- Lets the user point a high-power telescope roughly at a target before looking through it: within 1°, with the eye about 120 mm behind.
- Sits on the flat top of a plastic cover, 58 mm above the tilt axis. Distances run forward from that axis, along the telescope.
- Cover's features: a blind hole, 3.1 mm across and 1.2 mm deep, at +8 mm; a core hole for a 2.2 mm tapping screw at −20.5 mm.
- Must point along the telescope without adjustment.
- Room: everything within 75 mm of the tilt axis, because the telescope swings through its stand.
- Outdoors, knocked by hands; no loose or fragile optics.
- 6,000 a year.

A plain tube is enough for 1°, and has no glass to fog or break. The user centres the far opening inside the near one.

The tube is 31 mm long. Its bore narrows from 5 mm at the eye to about 4.35 mm, which is also the draft its slide needs. From 120 mm behind, the far opening shows 4.35 / 151 rad = 1.65°, or 0.8° to each side.

A peg, 3 mm across, and one screw stand 28.5 mm apart. With 0.05 mm of play at the peg and 0.1 mm at the screw, the sight can turn by 0.15 / 28.5 rad = 0.3°. A target at the edge of the far opening can then be 0.8 + 0.3 = 1.1° off, just over the 1° allowed. So the user must bring it into the middle half of the opening, where it is at most 0.4 + 0.3 = 0.7° off.

It is moulded in ABS, 7.6 mm wide and 7.4 mm high. Its top corner swings at about 67 mm, well inside the room. The screw sits in a flat tongue 1.1 mm thick behind the tube; its head just shows at the bottom of the view. The roof over the bore is only 0.8 mm thick, the price of a low body.

The part in CadQuery (millimetres):

```python
"""Sight. Y runs forward from the tilt axis; Z = 0 is the cover's flat top, 58 above that axis."""

import cadquery as cq

DRAFT = 1
SIGHT_SCREW, SIGHT_PEG = -20.5, 8


def rect(u0, u1, v0, v1, r):
    return (
        cq.Sketch()
        .push([((u0 + u1) / 2, (v0 + v1) / 2)])
        .rect(u1 - u0, v1 - v0)
        .reset()
        .vertices()
        .fillet(r)
    )


def sight_bore():
    return cq.Workplane("ZX", origin=(0, -16, 4.1)).circle(5 / 2).extrude(15.2 + 16, taper=0.6)


body = cq.Workplane("XY").placeSketch(rect(-3.8, 3.8, -16, 15, 0.6)).extrude(7.4, taper=DRAFT)
foot = (
    cq.Workplane("XY")
    .placeSketch(rect(-3.4, 3.4, SIGHT_SCREW - 3.4, -15, 2))
    .extrude(1.1, taper=DRAFT)
)
peg = cq.Workplane("XY").center(0, SIGHT_PEG).circle(3 / 2).extrude(-1)
screw_hole = cq.Workplane("XY").center(0, SIGHT_SCREW).circle(2.4 / 2).extrude(1.6)

result = body.union(foot).union(peg).cut(sight_bore()).cut(screw_hole)
```
